Along each side of a 40 kg research rover, this member carries the body on the bearing of a rocking leg and takes that leg's end stops. Measured from the axle line and the top of the 1.5 mm floor sheet on which it stands, it meets a bearing block below with two M5 screws at ±30 mm, each of which also holds a cross rib on top, and two 6 mm locating pins at ±20; stop buttons at ±60, whose 6 mm shanks reach 6.5 mm in; and posts 20 mm wide at −70 and 440, with inner faces 5 mm outboard of the screw line and pairs of M3 holes 10 mm apart, 20 mm up. A stop pushes up with 1,600 N while the bearing pulls down with 1,400 N, circuit boards begin 14 mm inboard of the screw line, and four are needed a year.

The stop load sets the section. Between the two posts, 1,600 N up at 60 mm and 1,400 N down at the axle bend the member by about 82 N m. I take 6061 plate 10 mm thick and 26 high. Across the stop button's hole some 650 mm³ of section modulus is left, so the stress is near 127 MPa, about half of yield. The M5 holes see about as much.

At 530 mm long it ends flush with the far edges of both posts. The laser cuts the outline and six slots of 46 × 16, which begin behind the rear stop and leave 5 mm above and below. Three of the 10 mm webs between them take M4 threads for the floor.

The upright M5 holes run within the plate's thickness and leave 2.25 mm on each side, so they are drilled after cutting, with the threads and the post holes. The pin holes are reamed to 5.97 to grip their pins.

The part in CadQuery (millimetres):

```python
"""Sill. Carries the body from its posts to the pillow block, and takes the rocker's stops."""

from math import radians, tan
import cadquery as cq

PITCH = {2: 0.4, 2.5: 0.45, 3: 0.5, 4: 0.7, 5: 0.8, 6: 1}
CLEARANCE = {2: 2.4, 2.5: 2.9, 3: 3.4, 4: 4.5, 5: 5.5, 6: 6.6}
FRAME_DOWEL = (6, 16, 9)
FRAME_PRESS = FRAME_DOWEL[0] - 0.03
AXLE_SCREWS, AXLE_DOWELS = 60, 40  # fore and aft, in the pillow block
STOP_Y = 60
REST_SHANK = (6, 8)
REST_HOLE = 6.1
FLOOR_T = 1.5
POST, POST_COLUMN, POST_ROW = (20, 10), 5, 20
SILL_T = 10
SILL_H = 26
SILL_WINDOWS, SILL_WINDOW, SILL_START, SILL_PITCH = 6, (46, 16), 106, 56
FRONT_SEAM = -70
REAR_SEAM = 440


def bore(body, places, outline):
    """Round holes up from the underside, from their (radius, depth) outline."""
    tool = cq.Workplane("XZ").polyline([(0, 0), *outline]).close().revolve(360, (0, 0, 0), (0, 1, 0))
    for place in places:
        body = body.cut(tool.translate(place))
    return body


def tap(body, places, size, depth):
    """A blind thread, with its tap drill three pitches deeper."""
    core, drilled = (size - PITCH[size]) / 2, depth + 3 * PITCH[size]
    return bore(body, places, [(size / 2, 0), (size / 2, depth), (core, depth), (core, drilled), (0, drilled + core / tan(radians(59)))])


def pin_hole(body, places, d, depth):
    """Blind and reamed, 1 deeper than the pin goes."""
    return bore(body, places, [(d / 2, 0), (d / 2, depth + 1), (0, depth + 1 + d / 2 / tan(radians(59)))])


SILL_FEET = [(0, SILL_START + (k + 0.5) * SILL_PITCH, 0) for k in (0, 2, 4)]
SILL_DOWELS = [(0, j * AXLE_DOWELS / 2, 0) for j in (-1, 1)]
SILL_STOPS = [(0, j * STOP_Y, 0) for j in (-1, 1)]
SILL_POST_HOLES = [(y + i * POST_COLUMN, POST_ROW) for y in (FRONT_SEAM, REAR_SEAM) for i in (-1, 1)]

sill = (
    cq.Workplane("YZ")
    .pushPoints([((FRONT_SEAM + REAR_SEAM) / 2, SILL_H / 2)])
    .rect(REAR_SEAM - FRONT_SEAM + POST[0], SILL_H)
    .pushPoints([(SILL_START + k * SILL_PITCH, SILL_H / 2) for k in range(SILL_WINDOWS)])
    .slot2D(*SILL_WINDOW)
    .pushPoints(SILL_POST_HOLES)
    .circle(CLEARANCE[3] / 2)
    .extrude(SILL_T / 2, both=True)
)
sill = sill.cut(
    cq.Workplane("XY")
    .pushPoints([(0, j * AXLE_SCREWS / 2) for j in (-1, 1)])
    .circle(CLEARANCE[5] / 2)
    .extrude(SILL_H)
)
sill = tap(sill, SILL_FEET, 4, 9)
sill = pin_hole(sill, SILL_STOPS, REST_HOLE, REST_SHANK[1] - FLOOR_T)
sill = pin_hole(sill, SILL_DOWELS, FRAME_PRESS, FRAME_DOWEL[2])

result = sill
```
